A stainless water pipe, 60.3 mm in diameter, lies along a vehicle's deck with its centre 31 mm above it. It passes through an upturned channel of 3 mm stainless 304 that is bolted down. The channel is 72 mm wide and 68 high outside, and its upper corners are rounded to 6 mm. At present nothing joins pipe and channel.

Design the piece that closes each end of the channel and holds the pipe in it. The hose may pull the pipe rearward with 600 N, shared between the two ends. The pipe is already in place when these pieces are fitted, and can't be threaded through them. Spray and mud reach everything here. We need 80 a year.

The pipe can't be threaded through a closed ring, so this is a plate with an arch, open at the bottom, that drops over the pipe from above.

It is laser cut from 3 mm stainless 304 and welded to both the pipe and the channel, which are the same steel. The outside copies the channel's end, 72 x 68 mm with 6 mm corner radii, so the weld runs along matching edges.

The arch has a radius of 30.25 mm, 0.1 mm more than the pipe's: close enough to weld without filling a gap. It leaves 6.75 mm of metal over the pipe and 5.75 mm in each leg.

The weld follows the upper half of the pipe, about 95 mm. At 300 N an end, the plate beside it sees 300 / (95 × 3) = 1 MPa in shear, so the thickness is set by welding and not by load.

The part in CadQuery (millimetres):

```python
"""Saddle end: the plate on each end of the channel, drawn lying flat.

x: across the pipe, from its centre; y: up from the deck; z: outward from the channel's end.
DECK_TOP, PIPE_Z and SADDLE_TOP are heights above the floor, on which the vehicle stands.
"""

import cadquery as cq

DECK_TOP = 300
PIPE_D = 60.3
PIPE_Z = 331
SADDLE_X = 36
SADDLE_TOP = 368
STEEL_T = 3

SADDLE_H = SADDLE_TOP - DECK_TOP

r, axis = PIPE_D / 2 + 0.1, PIPE_Z - DECK_TOP
end = (
    cq.Workplane("XY")
    .moveTo(r, 0)
    .lineTo(SADDLE_X, 0)
    .lineTo(SADDLE_X, SADDLE_H)
    .lineTo(-SADDLE_X, SADDLE_H)
    .lineTo(-SADDLE_X, 0)
    .lineTo(-r, 0)
    .lineTo(-r, axis)
    .threePointArc((0, axis + r), (r, axis))
    .close()
    .extrude(STEEL_T)
    .edges("|Z and >Y")
    .fillet(2 * STEEL_T)
)

result = end
```
